- Eight setting keys, in one piece, for a hand-held roughness tester. Oily fingers, workshop dust.
- Datum: middle of the key field; the circuit board's top is z = 0.
- Keys stand on a 3 x 3 grid with its centre empty, pitch 11.5 mm in x and 15 mm in y. Each closes a board contact through a bought carbon pill, 3.5 mm across and 0.5 thick.
- The deck above lies at z = 3.2 to 5.2, with a 7.1 x 9.1 mm hole for each key. A sliding cover passes at z = 6.6; its two lugs, 3 mm wide at y = ±7.5, reach down to z = 5.4.
- A rib under the deck, 33 x 42 mm inside and about 1.3 wide, ends at z = 0.85.
- A 7 mm boss comes down through the middle. Posts 4 mm across stand at x = -19.1 and 20.5, y = ±24, and at (21, 0).
- A press takes less than 2 N and is felt as a snap.
- 10,000 a year.

The keys need guidance, return and a snap, and the contacts need a cover. Compression-moulded silicone gives all of that in one mat with the pills moulded in.

The mat is 36 x 45 x 1 mm. The rib squeezes its edge to 0.85, which holds it.

Each key is 6.5 x 8.5 mm, 0.3 clear in its hole, and stands 1.2 mm above the deck, still under the cover, whose lugs pass between the rows of keys. The pill hangs 1.1 mm above the board, so the key is still 0.1 proud when contact is made and the deck does not stop the finger.

A sloping web 0.52 mm thick carries each key. It rises 1.2 mm over 1.6 mm and buckles when pressed; I estimate 1.7 N at 40 Shore A, to be tested. The webs' feet span 32.7 x 41.7 mm, 0.15 inside the rib on each side if the mat is centred. But the keys' play lets the mat lie 0.3 off, and the rib then pinches the feet on one side by up to 0.15. Before the mat is made, the rib must be opened to 33.4 x 42.4 mm inside, which leaves it about 1.1 wide.

A channel 1.5 wide and 0.3 deep joins the hollows, so a pressed key's air can escape to the others. A 7.8 mm hole clears the boss.

The part in CadQuery (millimetres):

```python
"""Keypad. Each key stands on a long sloping web that should snap over at about 1.7 N in 40 Shore A (an estimate, to be tested); a carbon pill under it bridges its contacts on the main board."""

import math
import cadquery as cq

DRAFT = 1
GAP = 0.1  # on each side, by which the mat's hole for the boss is smaller than the circuit board's
CASE_BOSS_HOLE = 8
KEY_DECK_Z = 45.2
PAD_X = 117.5
PAD_PITCH = (11.5, 15)
PAD_SIZE = (36, 45)
PAD_T = 1
PAD_R = 3
PAD_KEY = (6.5, 8.5)
PAD_KEY_R = 1.5
PAD_KEY_RISE = 1.2
AIR_CHANNEL = (1.5, 0.3)
WEB_W, WEB_H, WEB_T, PILL_D, PILL_T, PILL_GAP = 1.6, 1.2, 0.52, 3.5, 0.5, 1.1
REAR_SCREW_X = 117.5
MAIN_BOARD_Z = 38.8
MAIN_BOARD_T = 1.2
BOARD_TOP = MAIN_BOARD_Z + MAIN_BOARD_T
PAD_KEYS = [(i * PAD_PITCH[0], j * PAD_PITCH[1]) for i in (-1, 0, 1) for j in (-1, 0, 1) if i or j]


def block(size, z, r, draft=0, reach=0):
    """A block with round corners from z[0] to z[1], wider than size by reach on each side at z[0]; it narrows by the draft on its way."""
    outline = cq.Sketch().rect(size[0] + 2 * reach, size[1] + 2 * reach).vertices().fillet(r + reach)
    return cq.Workplane("XY", origin=(0, 0, z[0])).placeSketch(outline).extrude(z[1] - z[0], taper=draft)


height, hollow, (air_w, air_h) = KEY_DECK_Z + PAD_KEY_RISE - BOARD_TOP, PAD_T + WEB_H, AIR_CHANNEL
lean = math.atan2(WEB_W, WEB_H)
inside = WEB_W - WEB_T / math.cos(lean)
slope = math.degrees(lean)

web = block(PAD_KEY, (PAD_T, hollow), PAD_KEY_R, slope, WEB_W)
key = block(PAD_KEY, (hollow, height), PAD_KEY_R, DRAFT).faces(">Z").edges().fillet(0.5)
dome = web.union(key)
cavity = block(PAD_KEY, (0, PAD_T), PAD_KEY_R, reach=inside).union(
    block(PAD_KEY, (PAD_T, hollow), PAD_KEY_R, slope, inside)
)

mat = block(PAD_SIZE, (0, PAD_T), PAD_R)
for x, y in PAD_KEYS:
    mat = mat.union(dome.translate((x, y, 0))).cut(cavity.translate((x, y, 0)))

pills = (
    cq.Workplane("XY", origin=(0, 0, PILL_GAP + PILL_T))
    .pushPoints(PAD_KEYS)
    .circle(PILL_D / 2)
    .extrude(hollow - PILL_GAP - PILL_T)
)
mat = mat.union(pills)

# an air channel from key to key
channel = (
    cq.Workplane("XY")
    .rect(*[2 * pitch + air_w for pitch in PAD_PITCH])
    .rect(*[2 * pitch - air_w for pitch in PAD_PITCH])
    .extrude(air_h)
)
boss_hole = (
    cq.Workplane("XY")
    .center(REAR_SCREW_X - PAD_X, 0)
    .circle(CASE_BOSS_HOLE / 2 - GAP)
    .extrude(PAD_T)
)
mat = mat.cut(channel).cut(boss_hole)

result = mat
```
